Under a toy quadcopter's 29 x 48 mm hub, this tray closes the electronics and carries a 14 g battery pack that a child slides on 5.5 mm towards the nose (-y); 200,000 are needed a year. With the datum in the middle of the hub's rim, it fixes to the hub at (±11.4, ±20.8) mm with 1.4 mm screws, keys into four notches 3.2 mm long and 1.6 mm high in the hub's side walls at y = ±11 mm, and clamps a 0.8 mm board whose underside is 0.8 mm below the rim and whose power switch, in the middle, is pressed from above; a 6 mm optical sensor under the board looks down at (-18, -19.5) mm, a 0.6 mm aerial leaves at the +x side at y = 14.5 mm, and battery contacts pass down at (-5.1, -19.2) mm. The seated pack's top lies 5.75 mm below the rim, with hooks at x = ±7.8, y = -10.8 and 12.6 mm, whose heads are 2.5 x 5 mm on 1.1 mm stems at their inner edges, and a 0.75 mm deep dimple at (0, -12.5) mm; a crash at 50 times gravity pushes it forwards with 7 N, and it must not fit back to front.

Child's hands and crashes set the shape. It is an ABS injection moulding, 5.5 mm deep with a 1.05 mm floor, parted at its rim.

Four keyhole slots take the hooks. Once slid home, each head has 1.2 mm of floor under it along its full 5 mm. The slots end 0.2 mm ahead of the stems, so a crash loads four faces of 1.1 x 1.05 mm: 7 / 4.6 = 1.5 MPa.

A tongue cut in the floor, 7 mm wide and 10 mm from root to pip, holds the pack back. The pip stands 0.85 mm out across a 0.25 mm gap, so the tongue bends 0.6 mm to let go. Two toes at the rear stop a reversed pack before its hooks enter.

An ear beside the tray covers the sensor and has a window for its lens. The aerial's slot is open at the rim, so the tray can be raised round the wire.

CAD program (CadQuery, mm):

```python
"""Pack holder."""

import cadquery as cq

WALL = 1.05
HUB_W, HUB_L, HUB_R = 29, 48, 3
HOLDER_Z = 17.5
SEAM_Z = 23
BOARD_T = 0.8
BOARD_Z = SEAM_Z - BOARD_T
CORNER_X, CORNER_Y, CORNER_D, CORNER_SEAT = 11.4, 20.8, 4.8, 21
CLEAR_D = 1.6
HEAD_ROOM = 3.1
KEY_Y, KEY_L, KEY_H = 11, 3, 1.5
POD_W = 9
LENS_D = 2.6
POD_AT = (-18, (POD_W - HUB_L) / 2)
GUARD_X, GUARD_T, GUARD_GAP = 10.8, 1.7, 0.3  # two toes that only a pack put in the wrong way round meets
BACKING_D = 2.6
AERIAL_SLOT_Y, AERIAL_SLOT = 14.5, (1.7, 3.3)  # its way out through the holder's wall: width, depth
PACK_L = 45
PACK_H = 10.5
HOOK_X, HOOKS_Y, HOOK_L, HOOK_W, HOOK_STEM, HOOK_GAP, HOOK_HEAD = 7.8, (10.8, -12.6), 5, 2.5, 1.1, 1.3, 1.1
PACK_Z, PACK_SLIDE, HOOK_ROOM, HOOK_PLAY = HOLDER_Z + WALL - HOOK_GAP - PACK_H, 5.5, 1.5, 0.2
PACK_TURN = 180  # the pack slides on towards the nose, so that a crash drives its hooks home
DIMPLE_Y = 12.5
DIMPLE_D = 2.8
LATCH_W, LATCH_ARM, LATCH_TIP, LATCH_SLIT, PIP_H = 7, 10, 2, 1, 0.85  # the holder's tongue bends 0.6 and lets go at 7 N
CONTACT_AT = (5.1, 19.2)
CONTACT_BODY = (7.4, 4.2)


def four(x, y):
    return [(x, y), (-x, y), (-x, -y), (x, -y)]


def both_sides(half):
    """Points of the right half, and their mirror images in reverse."""
    return [*half, *[(-x, y) for x, y in reversed(half) if x]]


def pin(points, d, z0, z1, draft=0.0):
    """Round bosses or holes at the points, d across at z0 and narrowing towards z1."""
    return cq.Workplane("XY", origin=(0, 0, z0)).pushPoints(points).circle(d / 2).extrude(z1 - z0, taper=draft)


def pad(points, w, l, z0, z1, draft=0.0):
    """Rectangular bosses or pockets at the points, w by l at z0 and narrowing towards z1."""
    return cq.Workplane("XY", origin=(0, 0, z0)).pushPoints(points).rect(w, l).extrude(z1 - z0, taper=draft)


def tray_plan(by=0.0):
    """The hub's outline with the optical sensor's ear, moved inwards."""
    x, y, r = HUB_W / 2 - by, HUB_L / 2 - by, HUB_R - by
    pod_x, pod_y = POD_AT
    pod_r = POD_W / 2 - by
    inner_r = 0.5 + by
    return (
        cq.Workplane("XY", origin=(0, 0, SEAM_Z))
        .moveTo(pod_x, -y)
        .lineTo(x - r, -y)
        .tangentArcPoint((x, r - y), relative=False)
        .lineTo(x, y - r)
        .tangentArcPoint((x - r, y), relative=False)
        .lineTo(r - x, y)
        .tangentArcPoint((-x, y - r), relative=False)
        .lineTo(-x, pod_y + pod_r + inner_r)
        .tangentArcPoint((-x - inner_r, pod_y + pod_r), relative=False)
        .lineTo(pod_x, pod_y + pod_r)
        .threePointArc((pod_x - pod_r, pod_y), (pod_x, -y))
        .close()
    )


def aerial_slot():
    """Open at the holder's rim, so that it passes up round the wire."""
    wide, deep = AERIAL_SLOT
    return pad([((HUB_W - WALL) / 2, AERIAL_SLOT_Y)], 3, wide, SEAM_Z, SEAM_Z - deep, 5)


def pack_slots(floor):
    """The openings for the pack's hooks, contacts and latch, before the pack's turn."""
    # keyhole slots for the pack's hooks
    hooks = [(side, y) for side in (1, -1) for y in HOOKS_Y]
    stems = [(side * (HOOK_X - (HOOK_W - HOOK_STEM) / 2), y - PACK_SLIDE / 2) for side, y in hooks]
    heads = [(side * HOOK_X, y - PACK_SLIDE) for side, y in hooks]
    slots = pad(stems, HOOK_STEM + 2 * HOOK_PLAY, HOOK_L + PACK_SLIDE + 2 * HOOK_PLAY, HOLDER_Z, floor)
    slots = slots.union(pad(heads, HOOK_W + 2 * HOOK_PLAY, HOOK_L + 2 * HOOK_PLAY, HOLDER_Z, floor + HOOK_ROOM))
    contact = [(CONTACT_AT[0], CONTACT_AT[1] + 0.4)]
    slots = slots.union(pad(contact, CONTACT_BODY[0] - 0.6, CONTACT_BODY[1] - 0.4, HOLDER_Z, floor))
    # the sprung tongue whose pip clicks into the pack's dimple
    slits = both_sides([((LATCH_W + LATCH_SLIT) / 2, DIMPLE_Y + (LATCH_TIP - LATCH_ARM) / 2)])
    slots = slots.union(pad(slits, LATCH_SLIT, LATCH_ARM + LATCH_TIP, HOLDER_Z, floor))
    end = [(0, DIMPLE_Y + LATCH_TIP + LATCH_SLIT / 2)]
    return slots.union(pad(end, LATCH_W + 2 * LATCH_SLIT, LATCH_SLIT, HOLDER_Z, floor))


def make_pack_holder():
    """The tray that closes the hub and carries the pack; the hub's rim, the brief's datum, is at z = SEAM_Z."""
    floor = HOLDER_Z + WALL
    corners = four(CORNER_X, CORNER_Y)
    tray = (
        tray_plan()
        .extrude(HOLDER_Z - SEAM_Z, taper=1)
        .cut(tray_plan(WALL).extrude(floor - SEAM_Z, taper=1))
        .cut(pin([POD_AT], LENS_D + 1.4, HOLDER_Z, floor, 15))
        .cut(aerial_slot())
        .union(pad(four((HUB_W - WALL) / 2, KEY_Y), WALL, KEY_L, SEAM_Z, SEAM_Z + KEY_H, 5))
        .union(pin(corners, CORNER_D + 0.3, floor, BOARD_Z, 1))
        .cut(pin(corners, HEAD_ROOM + 0.1, HOLDER_Z, CORNER_SEAT, 1))
        .cut(pin(corners, CLEAR_D, CORNER_SEAT, BOARD_Z))
        .union(pin([(0, 0)], BACKING_D, floor, BOARD_Z - 0.1, 2))
        .cut(pack_slots(floor).rotate((0, 0, 0), (0, 0, 1), PACK_TURN))
    )
    pip = pin([(0, DIMPLE_Y)], DIMPLE_D + 0.5, HOLDER_Z, HOLDER_Z - PIP_H, 40)
    # turned end for end, a pack would reach 1.8 further back: it lands on these toes before its hooks enter
    root, toe = (HUB_L - WALL) / 2, PACK_L / 2 + PACK_SLIDE + GUARD_GAP
    arms = pad(
        both_sides([(GUARD_X, -(root + toe + GUARD_T) / 2)]), GUARD_T, toe + GUARD_T - root, SEAM_Z, HOLDER_Z, 1
    )
    toes = pad(
        both_sides([(GUARD_X, -toe - GUARD_T / 2)]),
        GUARD_T,
        GUARD_T,
        SEAM_Z,
        PACK_Z + PACK_H - HOOK_GAP - HOOK_HEAD,
        1,
    )
    for boss in (pip, arms, toes):
        tray = tray.union(boss.rotate((0, 0, 0), (0, 0, 1), PACK_TURN))
    return tray


result = make_pack_holder()
```
